The moving plate of a spring-applied holding brake: springs push it against a lined disc, and an electromagnet pulls it back by 0.2 mm.

The magnet's face has two ring poles, 40 to 56 and 86 to 110 mm in diameter. Six springs of 75 N, 7.5 across, press on a radius of 49. On the other side the lining covers 66 to 91. Three guide posts, 8 across, stand on a radius of 50, 120° apart, and must stop the plate from turning; its share of the brake torque is 6.2 N m. Play there should be about 0.15 mm. A hub up to 38.1 across turns in the middle, and the housing leaves 116 outside.

It sits in a closed housing where some moisture can condense. Make 20,000 a year.

It must carry flux and stay flat, so it is mild steel, blanked from sheet, ground on both faces and nickel-plated against rust.

Thickness follows from the flux. To balance 450 N of springs, the two poles need about 0.86 mWb. At the inner pole's edge this crosses 2π × 28 × 3.8 = 668 mm², giving 1.3 T, below saturation for mild steel. So 3.8 mm leaves some pull in hand.

The outside is 110 mm, to cover the outer pole and the springs. The 46 mm bore clears the hub by almost 4 mm all round and still leaves 5 mm of ring over the inner pole.

Three round-ended notches, 8.15 mm wide and open to the rim, straddle the posts. Each takes 6.2/0.05/3 = 41 N, a light load on a 3.8 mm edge.

CAD program (OpenSCAD, mm):

```openscad
// Armature.

$fn = 360;

BRAKE_D = 110;
BRAKE_SCREW_R = 50;
SLEEVE_ANGLES = [80, 200, 320];
SLEEVE_D = 8;
SLEEVE_PLAY = 0.15;
PLATE_T = 3.8;
ARMATURE_BORE = 46;
eps = 0.01;

// A round-ended notch about a guide post, open along +x.
module notch(width) {
    hull()
        for (x = [0, 2 * width])
            translate([x, 0])
                circle(d = width);
}

module armature() {
    difference() {
        cylinder(d = BRAKE_D, h = PLATE_T);
        translate([0, 0, -eps])
            cylinder(d = ARMATURE_BORE, h = PLATE_T + 2 * eps);
        for (angle = SLEEVE_ANGLES)
            rotate([0, 0, angle])
                translate([BRAKE_SCREW_R, 0, -eps])
                    linear_extrude(height = PLATE_T + 2 * eps)
                        notch(SLEEVE_D + SLEEVE_PLAY);
    }
}

armature();
```
